- Turning base of a robot's camera head; holds the servo that lifts the neck.
- Datum: pan axis, at the top of the pan motor; forward is the view.
- Pan motor: M3 threads, 7 mm deep, 16 mm fore and aft and 23 mm to each side. Cables rise through its 24 mm bore.
- A fixed rim, 122 mm across, lies 1 mm below.
- Servo: axis crosswise, 10 mm forward and 34 up. Its body is 34 wide and 28.5 high, from 11.25 behind its axis to 35.25 ahead. M2.5 threads, 5.5 deep, lie underneath, 12 and 28 ahead of the axis.
- Neck: two links on the servo's axis, inner faces 41 from the middle, end radius 15, rising rearward at 18° to 63°. Hubs 25 mm across join them to the servo.
- Lift torque: 4 N·m peak.
- 30 a year.

Pockets open upward, sideways and from below, which rules out a simple mould and means many set-ups on a mill. Sintered PA12 makes them in one go, light enough for the top of a mast.

The base is 122 mm across, flush with the rim below. Its floor is 6 mm under the M3 heads, with 6.5 mm shafts for the key. The servo sits in a pocket with 0.4 mm at each side, on a seat 19.75 mm up. Its screws come from below through deep counterbores that leave 3.75 mm of nylon, so an M2.5 × 8 gets 4.25 mm of thread. At peak torque one head pulls with about 160 N, or 17 MPa on the nylon.

Beside the links the body is cut back to 34 mm from the middle and down to a shelf at 14. That leaves 7 mm beside them and 5 mm under their ends.

The model, in CadQuery:

```python
"""Turret."""

import cadquery as cq

CLEAR = {2.5: 2.9, 3: 3.4}
CAP_HEAD = {2.5: 4.5}
COLLAR_R = 61
PAN_BORE, PAN_OUTPUT = 12, (16, 23)
PIVOT, HEIGHT, TOP, SHELF = (-10, 34), 53, (-58, 15, 34), 14
NECK_HUB = 12.5
SERVO_FRONT, SERVO_BACK, SERVO_HALF, SERVO_HIGH = 35.25, 11.25, 17, 14.25
SERVO_SCREWS = (12, 28)
SERVO_SEAT = PIVOT[1] - SERVO_HIGH


def block(x0, x1, y0, y1, z0, z1):
    return cq.Workplane("XY", origin=(x0, y0, z0)).box(x1 - x0, y1 - y0, z1 - z0, centered=False)


(x, z), (front, back, half) = PIVOT, TOP
r, over = COLLAR_R, HEIGHT + 1

turret = (
    cq.Workplane("XZ")
    .polyline([(0, 0), (r, 0), (r, SHELF - 4), (-front - 2, HEIGHT), (0, HEIGHT)])
    .close()
    .revolve(360, (0, 0, 0), (0, 1, 0))
)
turret = turret.edges(">Z").fillet(8)
turret = turret.edges(cq.selectors.BoxSelector((-1, -1, SHELF - 5), (1, 1, SHELF - 3))).fillet(20)

slope = (
    cq.Workplane("XZ", origin=(0, r + 1, 0))
    .polyline([(back, over), (back + 22, SHELF + 2), (r + 1, SHELF - 6), (r + 1, over)])
    .close()
    .extrude(2 * r + 2)
    .edges(cq.selectors.NearestToPointSelector((back + 22, 0, SHELF + 2)))
    .fillet(6)
)
turret = turret.cut(slope)

# recesses for the neck links
recess = (
    block(x - 22, r + 1, half, half + r, SHELF, over)
    .edges(cq.selectors.NearestToPointSelector((x - 22, half + r / 2, SHELF)))
    .fillet(16)
)
turret = turret.cut(recess).cut(recess.mirror("XZ"))

turret = turret.cut(
    block(x - SERVO_FRONT - 0.4, r, -SERVO_HALF - 0.4, SERVO_HALF + 0.4, SERVO_SEAT, over)
)
turret = turret.cut(
    block(x - NECK_HUB - 1, x + NECK_HUB + 1, -r, r, z - NECK_HUB - 1, over + 20)
    .edges("|Y")
    .fillet(NECK_HUB)
)
turret = turret.cut(cq.Workplane("XY").circle(PAN_BORE).extrude(SERVO_SEAT - 4))  # cable way
turret = turret.cut(block(x + SERVO_BACK + 0.5, 22, -10, 10, 0, over).edges("|Z").fillet(4))

# turret screws, from above
turret = (
    turret.copyWorkplane(cq.Workplane("XY", origin=(0, 0, HEIGHT)))
    .rarray(2 * PAN_OUTPUT[0], 2 * PAN_OUTPUT[1], 2, 2)
    .cboreHole(CLEAR[3], 6.5, HEIGHT - 6)
)

# lift servo screws, from below
turret = (
    turret.copyWorkplane(cq.Workplane("YX"))
    .pushPoints([(0, x - screw) for screw in SERVO_SCREWS])
    .cboreHole(CLEAR[2.5], CAP_HEAD[2.5] + 1, SERVO_SEAT - 3.75)
)

result = turret
```
